Link between a servo arm and a control lever in a model aircraft's wing.
- Servo end: a 1.3 mm hole in an arm 1.5 mm thick, 9 mm from the shaft. The arm swings 45 degrees each way.
- Below the arm, a collar 11.6 mm across surrounds the shaft. Its top is 2.7 mm under the arm. The link must not touch it at any angle.
- Lever end: a clamp with a 1.3 mm cross hole and a body 6 mm across. Its centre is 56.5 mm from the arm's hole at neutral, and the line of its hole runs 3 mm above the arm's mid-plane.
- The working length must be adjustable at the clamp.
- Push and pull: up to 34 N, at servo stall with the arm fully toward the lever.
- Rain and wet grass.
- Two per aircraft, 10,000 a year.

The holes call for 1.2 mm wire. Stainless spring steel 301 resists damp and is stiff enough: over 56.5 mm it buckles at about 60 N, against 34 N at stall.

One end has a Z-bend, which hooks through the arm and needs no clip. The cross leg steps 6 mm, from 3 mm below the arm's mid-plane to 3 mm above, so the long leg lines up with the clamp. That offset bends the wire with 34 x 3 = 102 N mm, or 600 MPa, and more as the wire bows under a push, so stall is to be tested. The bends have a 1.8 mm centreline radius.

The tip beyond the cross leg is only 3 mm long. With the arm swung fully toward the lever, it passes the collar with 0.5 mm to spare. At the other end the wire runs 9 mm past the clamp's centre, which leaves length for adjustment.

CAD program (FreeCAD, mm):

```python
"""Pushrod. The Z-bend's cross leg stands on the Z axis; the long leg runs along X."""

import math
import FreeCAD as App
import Part
from FreeCAD import Vector

SERVO_V = 54
SERVO_W = -1.4
ARM_R = 9
HORN_R = 16
ROD_D, ROD_BEND, ROD_STEP, ROD_TIP, ROD_PAST = 1.2, 1.8, 6, 3, 9  # the Z-bend's tip is short, to clear the servo's collar with the arm fully toward the lever
SKIN_SLOPE = 6.8  # degrees by which the lever leans away from the servo at neutral
ARM_EYE, HORN_TIP = (SERVO_V, SERVO_W + ARM_R), (-HORN_R * math.sin(math.radians(SKIN_SLOPE)), HORN_R * math.cos(math.radians(SKIN_SLOPE)))
ROD_L = math.dist(ARM_EYE, HORN_TIP)

step = ROD_STEP / 2
mid = ROD_BEND * (1 - math.sqrt(0.5))  # from a bend's corner to the middle of its arc, along X and Z

start = Vector(-ROD_TIP, 0, -step)
a1 = Vector(-ROD_BEND, 0, -step)
a2 = Vector(-mid, 0, -step + mid)
a3 = Vector(0, 0, -step + ROD_BEND)
b1 = Vector(0, 0, step - ROD_BEND)
b2 = Vector(mid, 0, step - mid)
b3 = Vector(ROD_BEND, 0, step)
end = Vector(ROD_L + ROD_PAST, 0, step)

path = Part.Wire([
    Part.LineSegment(start, a1).toShape(),
    Part.Arc(a1, a2, a3).toShape(),
    Part.LineSegment(a3, b1).toShape(),
    Part.Arc(b1, b2, b3).toShape(),
    Part.LineSegment(b3, end).toShape(),
])
profile = Part.Wire([Part.Circle(start, Vector(1, 0, 0), ROD_D / 2).toShape()])
rod = path.makePipeShell([profile], True, False)

result = rod
Part.show(result)
```
